Four rotors lift a small camera quadcopter; this propeller serves the two that turn clockwise, seen from above. Datum: the drive adapter's shoulder, on the rotor's axis.

- Hover: 0.44 N at about 5,450 rpm; up to 0.73 N at 7,000 rpm.
- Adapter: 4 mm round with two flats 3.3 mm apart, rising to z 8.7, with 0.7° of draft. A 1.4 x 5 screw with a 2.7 mm head goes into its top.
- A cap with a round skirt, 6.6 mm outside and 2.1 mm long, plugs in over the screw and must come off with a fingernail.
- Neighbouring rotors are 186 mm away. They turn the other way, and carry this propeller's mirror image on the same adapter. The motor's housing reaches z -1.6 at 5 to 17 mm from the axis.
- It hits furniture and people, and the owner replaces it with a small screwdriver.
- 400,000 a year.

A wide, slow disc takes the least power, so I go to 143 mm and leave 43 mm between neighbouring tips. PP bends in a knock where a stiffer plastic would snap, and it moulds well in thin blades.

Each blade is widest at 24 mm radius, 16.9 mm seen from above, at a 17° angle. The angle falls from 33° at the root to 11° at the tip, because the outer blade moves faster through the air. Thickness, measured upright, falls from 1.7 to 0.9 mm (square to the blade, from 1.4 to 0.9 mm), which keeps weight near the hub. The edges are 0.5 mm thick and the tips are rounded, for the sake of fingers.

A stem runs down over the adapter and takes the torque on its flats. It ends 0.6 mm above the shoulder, so that the hub's 1.4 mm floor, and not the stem, is clamped on the adapter's end by the screw.

The seat for the cap is 6.5 mm wide, 0.1 mm under the skirt, and a shallow notch across the rim lets a nail in.

Without a mark, nothing tells this propeller from its mirror image, which fits the same adapter. An owner who swaps the two gets a rotor that pushes down, and the quadcopter tips over at take-off. So each blade has a raised A on its upper face, 3 mm high and 0.2 mm proud, 15 mm from the axis. I ask the mirror image's designer for a B there, of the same size. So that the owner sees where each goes, I also ask for letters of this size on the body's top, beside the arms' pivots: from the hood's designer an A at front left and a B at front right, and from the canopy's designer a B at rear left and an A at rear right. The arms can't carry them, as all four are the same part.

The part in CadQuery (millimetres):

```python
"""Propeller A, drawn on the rotor's axis; the adapter's shoulder, the brief's datum, is at z 45.6."""

from math import radians, tan
import cadquery as cq

RIB_DRAFT = 0.7
GAP = 0.1
SMALL_CLEAR = 1.6
SCREW_FLOOR = 1.4  # plastic under a head
ADAPTER_SHOULDER = 45.6
ADAPTER_TOP = 54.3
KEY_D, KEY_FLATS = 4, 3.3
BLADE = [(3, 3.2, -3.4, 33, 1.7), (10, 5.7, -6.6, 25, 1.5), (17, 7.5, -8.4, 20, 1.3), (24, 8, -8.9, 17, 1.2),
         (36, 7.2, -7.8, 15, 1.1), (48, 6.3, -6.7, 13.5, 1), (60, 5.4, -5.6, 12, 0.9), (73, 4.4, -4.4, 11, 0.9)]
PROP_D, PROP_Z, BLADE_EDGE, BLADE_CAMBER, BLADE_TIP_R = 143, 55, 0.5, 0.035, 3.2
STEM_D, HUB_D, HUB_FLARE, HUB_RIM, HUB_TOP = 6, 10, 50.5, 53, 58
STEM_Z = ADAPTER_SHOULDER + 0.6  # room for the gate's vestige on the stem's end
HUB_FLOOR = ADAPTER_TOP + SCREW_FLOOR
CAP_SEAT_D = 6.6
CAP_PRESS = 0.1
NAIL_NOTCH = (3.6, 0.8)
LETTER_R, LETTER_PROUD = 15, 0.2  # the letter tells this propeller from its mirror image


def slope(angle):
    return tan(radians(angle))


def at_height(z):
    return cq.Workplane("XY", origin=(0, 0, z))


def lead_in(d, z, way, size=0.3):
    """The chamfer at the mouth of a bore of diameter d that runs from z along way."""
    return cq.Solid.makeCone(d / 2 + size, d / 2 - 0.1, size + 0.1, cq.Vector(0, 0, z), cq.Vector(0, 0, way))


def key(grow, top):
    """The round with two flats by which the adapter drives the propeller."""
    height, r = top - ADAPTER_SHOULDER, (KEY_D + grow) / 2
    core = cq.Solid.makeCone(r, r - height * slope(RIB_DRAFT), height, cq.Vector(0, 0, ADAPTER_SHOULDER))
    flats = at_height(ADAPTER_SHOULDER).rect(2 * KEY_D, KEY_FLATS + grow).extrude(height, taper=RIB_DRAFT)
    return flats.intersect(cq.Workplane(obj=core))


def blade(turn):
    """One blade along +x; turn is +1 for a rotor that turns anticlockwise, seen from above."""
    sections = []
    for r, lead, trail, angle, thick in BLADE:
        on_chord = lambda y, up: (turn * y, PROP_Z + y * slope(angle) + up)
        middle, camber, edge = (lead + trail) / 2, BLADE_CAMBER * (lead - trail), BLADE_EDGE / 2
        sections.append(
            cq.Workplane("YZ", origin=(r, 0, 0))
            .moveTo(*on_chord(trail, edge))
            .threePointArc(on_chord(middle, camber + thick / 2), on_chord(lead, edge))
            .lineTo(*on_chord(lead, -edge))
            .threePointArc(on_chord(middle, camber - thick / 2), on_chord(trail, -edge))
            .close()
            .val()
        )
    return cq.Workplane(obj=cq.Solid.makeLoft(sections))


def letter(blade):
    """The raised A on a blade along +x, 3 mm high; it follows the blade's upper face."""
    return (
        cq.Workplane("XY", origin=(LETTER_R, 0, ADAPTER_SHOULDER))
        .polyline([(-1.5, -1.5), (-0.95, -1.5), (-0.71, -0.9), (0.71, -0.9), (0.95, -1.5), (1.5, -1.5), (0.3, 1.5), (-0.3, 1.5)])
        .close()
        .polyline([(-0.51, -0.4), (0.51, -0.4), (0, 0.87)])
        .close()
        .extrude(HUB_TOP - ADAPTER_SHOULDER)
        .intersect(blade.translate((0, 0, LETTER_PROUD)))
    )


turn = -1

stem, seat = STEM_Z, (CAP_SEAT_D - CAP_PRESS) / 2  # the screw clamps the hub's floor on the adapter's end

# rounds the tips
outline_height = HUB_TOP - ADAPTER_SHOULDER + 2
outline = (
    at_height(ADAPTER_SHOULDER)
    .rect(PROP_D, 2 * BLADE[-2][1] - 0.4)
    .extrude(outline_height)
    .edges("|Z")
    .fillet(BLADE_TIP_R)
    .union(at_height(ADAPTER_SHOULDER).rect(PROP_D - 2 * BLADE_TIP_R, 3 * HUB_D).extrude(outline_height))
)

plain_blade = blade(turn)
one_blade = plain_blade.union(letter(plain_blade)).intersect(outline)

hub = (
    cq.Workplane("XZ")
    .polyline([(0, stem), (STEM_D / 2, stem), (STEM_D / 2 + GAP, HUB_FLARE), (HUB_D / 2 - GAP, HUB_RIM), (HUB_D / 2, PROP_Z),
               (HUB_D / 2 - GAP, HUB_TOP - 0.4), (HUB_D / 2 - 0.4, HUB_TOP), (0, HUB_TOP)])
    .close()
    .revolve(360, (0, 0, 0), (0, 1, 0))
)

result = (
    hub.union(one_blade)
    .union(one_blade.rotate((0, 0, 0), (0, 0, 1), 180))
    .cut(key(GAP, ADAPTER_TOP))
    .cut(lead_in(KEY_D + GAP, stem, 1, 0.15))
    .cut(at_height(ADAPTER_TOP).circle(SMALL_CLEAR / 2).extrude(SCREW_FLOOR))
    .cut(at_height(HUB_FLOOR).circle(seat).extrude(HUB_TOP - HUB_FLOOR))
    .cut(lead_in(2 * seat, HUB_TOP, -1, 0.2))
    .cut(at_height(HUB_TOP - NAIL_NOTCH[1]).rect(NAIL_NOTCH[0], 2 * HUB_D).extrude(NAIL_NOTCH[1] + 1))
)
```
